Oil mist must not reach a servo motor's encoder through the joint between its bracket and its lid, where stops hold a gap of 0.8 mm. From the motor's axis, the lid's rim runs between radii of 38 and 39.9 mm at its narrowest, bolt notches in the bracket begin at 39.3 mm, blind pockets in the lid, facing the notches, begin at 38.25 mm, with the rim widened inward to 36.35 mm round them, and a wire duct inside reaches out to 36.2 mm; on the leads' side the bracket is cut flat at y = 39.4 mm, while the lid runs on to 40 mm; four spigots, 6.2 mm across, cross the gap at x ±30.5, y ±20, and the screws inside them are not sealed. The yearly need is 20,000 seals.

The joint is flat and its gap is fixed, so a seal cut from sheet on a steel-rule die is enough; a moulded one would need its own cavity. NBR resists the oil.

- The sheet is 1 mm thick. Closed to 0.8 mm, it is squeezed by 20%.
- The opening is 73 mm across, so the duct stays inside the sealed room and the sealing band lies inside the bolt notches and the lid's pockets, where it is 1.75 mm wide.
- Round each screw the opening swings inward on an 11 mm circle. The 6.5 mm spigot hole then lies outside the sealed room, with 2.25 mm of rubber between.
- The outer edge stays 0.2 mm inside the housing's outline, so little rubber shows when it is squeezed. Under the lid's edge it stands out past the bracket in two kinds of place: over the bolt notches, which are open to the side, and at the flat, by 0.4 mm; the pressed band is at its narrowest at the flat, 1.4 mm.
- The spigot holes also hold the gasket in place while the lid goes on.

The part in CadQuery (millimetres):

```python
"""Cover gasket."""

import math
import cadquery as cq

FRAME = 80
WAIST_R = 39.9  # the corners stay free for the heads of M6 mounting screws, 10 across
BLOCK_W, BLOCK_R = 53, 3.5  # above and below, round the tie bolts
EAR_H, EAR_FLAT, EAR_TIP = 53, 34, 34.5  # at the sides
BLEND = 0.8
GASKET_T = 1
GASKET_INSET = 0.2
GASKET_BORE = 73
COVER_SCREW_X = 30.5
COVER_SCREW_Y = 20
COVER_BOSS_D = 10
SPIGOT_HOLE = 6.5
COVER_SPOTS = [(x, y) for y in (COVER_SCREW_Y, -COVER_SCREW_Y) for x in (COVER_SCREW_X, -COVER_SCREW_X)]


def body_plate(thickness, inset):
    waist_r = WAIST_R - inset
    block = (
        cq.Workplane("XY")
        .rect(BLOCK_W - 2 * inset, FRAME - 2 * inset)
        .extrude(thickness)
        .edges("|Z")
        .fillet(BLOCK_R - inset)
    )
    ear = [(FRAME / 2, -EAR_FLAT / 2), (FRAME / 2, EAR_FLAT / 2), (EAR_TIP, EAR_H / 2), (-EAR_TIP, EAR_H / 2)]
    ears = (
        cq.Workplane("XY")
        .polyline(ear + [(-x, -y) for x, y in ear])
        .close()
        .offset2D(-inset)
        .extrude(thickness)
        .edges("|Z")
        .fillet(2 * BLEND - inset)
    )
    return (
        cq.Workplane("XY")
        .circle(waist_r)
        .extrude(thickness)
        .union(block)
        .union(ears)
        .edges("|Z")
        .filter(lambda e: abs(math.hypot(e.Center().x, e.Center().y) - waist_r) < 0.01)
        .fillet(BLEND + inset)
    )


# the screws lie outside the sealed room
bosses = cq.Workplane("XY").pushPoints(COVER_SPOTS).circle(COVER_BOSS_D / 2 + 0.5).extrude(GASKET_T)
opening = (
    cq.Workplane("XY")
    .circle(GASKET_BORE / 2)
    .extrude(GASKET_T)
    .cut(bosses)
    .edges("|Z")
    .filter(lambda e: abs(e.Center().y) > 1)
    .fillet(2)
)
screw_holes = cq.Workplane("XY").pushPoints(COVER_SPOTS).circle(SPIGOT_HOLE / 2).extrude(GASKET_T)

gasket = body_plate(GASKET_T, GASKET_INSET).cut(opening).cut(screw_holes)

result = gasket
```
